- Drain connection at the bottom of a cold, insulated water separator.
- It joins a flat aluminium floor, 10 mm thick, with a hole of 18.2 mm. Nothing may stand above the floor's upper face, where it would hold water back.
- From below it takes a bought hose elbow: G1/4 male thread, 9 mm long, sealing on a flat face under a hexagon 17 mm across flats.
- The insulation's underside lies 20 mm below the floor. The elbow must be reachable from outside the foam, which has a 27 mm hole here. The foam stays 3 mm clear of the floor's underside, as room for weld beads.
- 14 bar; the joint to the floor must be airtight.
- Condensate runs through all day, in pulses.
- 1200 a year.

The boss brings a G1/4 port out through the insulation. It is a round part with a thread, turned from 6061 bar, which can be welded to the floor.

- The body is 20 mm long, so its seal face is level with the foam's underside and a spanner reaches the elbow.
- Diameter 25 mm: the 17 mm hexagon measures 19.6 mm across its corners and so lies fully on the face. It leaves 5.9 mm of wall round the thread and 1 mm of play in the foam.
- An 18 mm spigot centres the boss in the floor's hole. It is 7 mm long and ends 3 mm below the floor's upper face, so no rim holds water. The shoulder sets the height and gives the weld its corner.
- The thread is 13 mm deep, 4 mm more than the elbow needs, so the elbow seats on its face before the thread runs out.
- The rest is bored 11.8 mm, the tapping size, right through.

The model, in CadQuery:

```python
"""Weld boss. G1/4 port, with its face at z = 0. Drawn upside down: in place the port faces down, and the spigot points up into the floor."""

import cadquery as cq

G_14 = 13.16
G_CORE = 11.8
EDGE_BREAK = 0.5
BOSS_D, BOSS_LENGTH, BOSS_SPIGOT = 25, 20, (18, 7)
BOSS_THREAD = 13

result = (
    cq.Workplane("XY")
    .circle(BOSS_D / 2)
    .extrude(-BOSS_LENGTH)
    .faces("<Z")
    .workplane()
    .circle(BOSS_SPIGOT[0] / 2)
    .extrude(BOSS_SPIGOT[1])
    .faces("<Z")
    .edges()
    .chamfer(EDGE_BREAK)
    .faces(">Z")
    .workplane()
    .cboreHole(G_CORE, G_14, BOSS_THREAD)
    .faces(">Z")
    .edges()
    .chamfer(EDGE_BREAK)
)
```
